- Closes the lower end of a hanging filter cartridge that is thrown away once a year.
- Datum: the lower end of the filter tube and cage, which stand on this part.
- Tube: pleated, 72 mm outside, 48 mm inside. Cage: perforated steel, 73.2 mm outside. Both must be joined to this part for good and gas-tight, with the cage centred.
- A felt sleeve round the cage starts 6 mm above the datum; oil drips from it past this part.
- Clogged, the inside stands at 0.6 bar over the outside: 244 N downward, carried up by the cage.
- Oil at 80 °C.
- Room: the housing's opening is 94 x 100 mm, and the oil's surface lies 18 mm below the datum.
- 2,000 a year, plus replacements.

A plain 2.5 mm plate hung from the cage would see about 1.25 x 0.06 x (36.3/2.5)² = 16 MPa at its middle, steadily and in warm nylon. So I add a cross of ribs, 2 mm wide and 6 mm high, on the inside. There they take no height from the gap above the oil.

Two lips of the same height form the potting channel. The outer has a 73.6 mm bore and centres the cage with 0.2 mm of play. The inner, 46.8 mm outside, leaves 0.6 mm for epoxy and ties the ends of the ribs together.

Walls of 2 to 2.5 mm and 1° of draft let it be moulded in a simple two-part tool in PA6-GF30, which suits a part bought again every year. At 77.6 mm across it passes the housing's opening easily.

The part in CadQuery (millimetres):

```python
"""Bottom cap. Closed, with a cross of ribs against the pressure inside."""

from math import radians, tan
import cadquery as cq

TUBE_D = 72
TUBE_BORE = 48
CAGE_T = 0.6
CAGE_D = TUBE_D + 2 * CAGE_T
CAP_T, CAP_LIP, CAP_LIP_H, CAP_DRAFT, CAP_R = 2.5, 2, 6, 1, 0.6
CAP_PLAY, GLUE = 0.2, 0.6  # the outer lip centres the cage; room for epoxy at the inner one
CAP_D, CAP_LIP_BORE = CAGE_D + 2 * (CAP_PLAY + CAP_LIP), TUBE_BORE - 2 * (GLUE + CAP_LIP)


def slant(angle):
    return tan(radians(angle))


def lip(bore, wall, height, z=0):
    """A drafted ring that stands on z; a negative height hangs from it."""
    lean = abs(height) * slant(CAP_DRAFT)
    r = bore / 2
    return (
        cq.Workplane("XZ")
        .polyline([(r, z), (r + wall, z), (r + wall - lean, z + height), (r + lean, z + height)])
        .close()
        .revolve()
    )


def cap():
    """A plate under z = 0 with a potting channel for tube and cage above it."""
    r = CAP_D / 2
    plate = (
        cq.Workplane("XZ")
        .polyline([(0, -CAP_T), (r - CAP_T * slant(CAP_DRAFT), -CAP_T), (r, 0), (0, 0)])
        .close()
        .revolve()
    )
    # both feet of the inner lip
    feet = cq.selectors.BoxSelector(
        (-TUBE_BORE / 2, -TUBE_BORE / 2, -0.1), (TUBE_BORE / 2, TUBE_BORE / 2, 0.1), boundingbox=True
    )
    return (
        plate.union(lip(CAP_D - 2 * CAP_LIP, CAP_LIP, CAP_LIP_H))
        .union(lip(CAP_LIP_BORE, CAP_LIP, CAP_LIP_H))
        .edges(feet)
        .fillet(CAP_R)
    )


cross = (
    cq.Sketch()
    .rect(CAP_LIP_BORE + CAP_LIP, CAP_LIP)
    .rect(CAP_LIP, CAP_LIP_BORE + CAP_LIP)
    .clean()
)
ribs = cq.Workplane("XY").placeSketch(cross).extrude(CAP_LIP_H, taper=CAP_DRAFT)

result = cap().union(ribs)
```
